Food is stir-fried in this rotating vessel, 5 kg at a time, at up to 50 rpm and 250 °C. An induction coil round its rear corner heats it with 5 kW.

Measured back from the plane of its mouth, it turns inside a fixed well. The well is 320 mm in diameter, its floor is at 307 mm and its corner has a 90 mm radius. From 92 mm forward it widens, to 339 mm across at 48 mm, where it ends. A support ring of 331 mm bore and 5 mm width goes round the outside, centred at 30.5 mm. A drive hub with a 7.8 mm spigot is centred on the rear. The cook tips food out over the lip and wipes the vessel by hand. 600 are made yearly.

The wall has to be the heating element, so it must be magnetic: 430 stainless, 3 mm thick. At about 8 kg it stores 3.7 kJ per kelvin, which helps it hold its temperature when cold food goes in.

It is spun from one disc, which suits a round, seamless shape at 600 a year. The inside diameter is 300 mm and the depth over the base 300 mm. The outer corner is R83, so the gap to the well stays near 7 mm all round the heated zone, and the 80 mm inner radius leaves no corner for food to stick in.

Towards the mouth a cone opens it to 325 mm, which helps food slide out. The straight neck in front of the cone is the seat for the support ring. The rim flares to 372 mm. Both its edges are chamfered 0.5 mm for the hand and for the non-stick coat. An 8 mm hole, used to centre the spinning, then locates the hub.

CAD program (build123d, mm):

```python
"""Drum. One wall of magnetic stainless steel, which the coil heats directly.
z runs along its axis toward the mouth, whose plane lies at z = 192; the base's outside is at z = -108."""

from math import radians, sin, tan
from build123d import *

RIM_Z, RIM_R, THROAT_R, DRUM_R, DRUM_DEPTH, DRUM_T, DRUM_CORNER = 192, 186, 162.5, 150, 300, 3, 80
BASE_Z, CONE_ZS = RIM_Z - DRUM_DEPTH, (100, 150)
RIM_BREAK = 0.5  # both edges of the rim, for the hand and the coat
DRUM_PILOT = 8


def edges_through(points, closed):
    """Lines through (x, y) or (x, y, size): a positive size rounds the corner, a negative one chamfers it."""
    spots, count, ends = [Vector(*p[:2]) for p in points], len(points), []
    for i, point in enumerate(points):
        size = point[2] if len(point) > 2 else 0
        if not size:
            ends.append((spots[i], None, spots[i]))
            continue
        back, on = (spots[i - 1] - spots[i]).normalized(), (spots[(i + 1) % count] - spots[i]).normalized()
        half = radians(back.get_angle(on)) / 2
        reach = size / tan(half) if size > 0 else -size
        crown = spots[i] + (back + on).normalized() * (size / sin(half) - size) if size > 0 else None
        ends.append((spots[i] + back * reach, crown, spots[i] + on * reach))
    edges = []
    for i, (start, crown, end) in enumerate(ends):
        if (end - start).length > 1e-6:
            edges.append(Edge.make_line(start, end) if crown is None else Edge.make_three_point_arc(start, crown, end))
        following = ends[(i + 1) % count][0]
        if (closed or i < count - 1) and (following - end).length > 1e-6:
            edges.append(Edge.make_line(end, following))
    return edges


def outline(points, plane=Plane.XY):
    """A face within the corners given, which looks along the plane's normal."""
    area = sum(a[0] * b[1] - b[0] * a[1] for a, b in zip(points, [*points[1:], points[0]]))
    return plane * Face(Wire(edges_through(points if area > 0 else points[::-1], True)))


def beside(points, gap):
    """The line that runs at a gap to the left of the one given."""
    spots = [Vector(*p[:2]) for p in points]
    lefts = [Vector(a.Y - b.Y, b.X - a.X).normalized() for a, b in zip(spots, spots[1:])]
    moved = [p + (a + b) * (gap / (1 + a.dot(b))) for p, a, b in zip(spots, [lefts[0], *lefts], [*lefts, lefts[-1]])]
    return [(p.X, p.Y) for p in moved]


def sheet_sides(points, thickness, radius):
    """Both faces of a folded sheet, with the metal to the left of the line; a third number is that fold's own inner radius."""
    near, far = [p[:2] for p in points], beside(points, thickness)
    for i in range(1, len(points) - 1):
        a, b, c = (Vector(*p[:2]) for p in points[i - 1:i + 2])
        inner, left = points[i][2] if len(points[i]) > 2 else radius, (b - a).cross(c - b).Z > 0
        near[i], far[i] = (*near[i], inner + thickness * left), (*far[i], inner + thickness * (not left))
    return near, far


def half_section(points):
    """Half the section of a round piece, as (radius, z)."""
    return outline(points, Plane.XZ)


DRUM_LINE = [(DRUM_PILOT / 2, BASE_Z + DRUM_T), (DRUM_R, BASE_Z + DRUM_T, DRUM_CORNER), (DRUM_R, CONE_ZS[0], 30), (THROAT_R, CONE_ZS[1], 30), (THROAT_R, RIM_Z - 4, 6), (RIM_R, RIM_Z)]

(top, *inside), (under, *outside) = sheet_sides(DRUM_LINE[::-1], DRUM_T, DRUM_T)
with BuildPart() as drum:
    revolve(half_section([(*top, -RIM_BREAK), *inside, *outside[::-1], (*under, -RIM_BREAK)]), Axis.Z)

result = drum.part
```
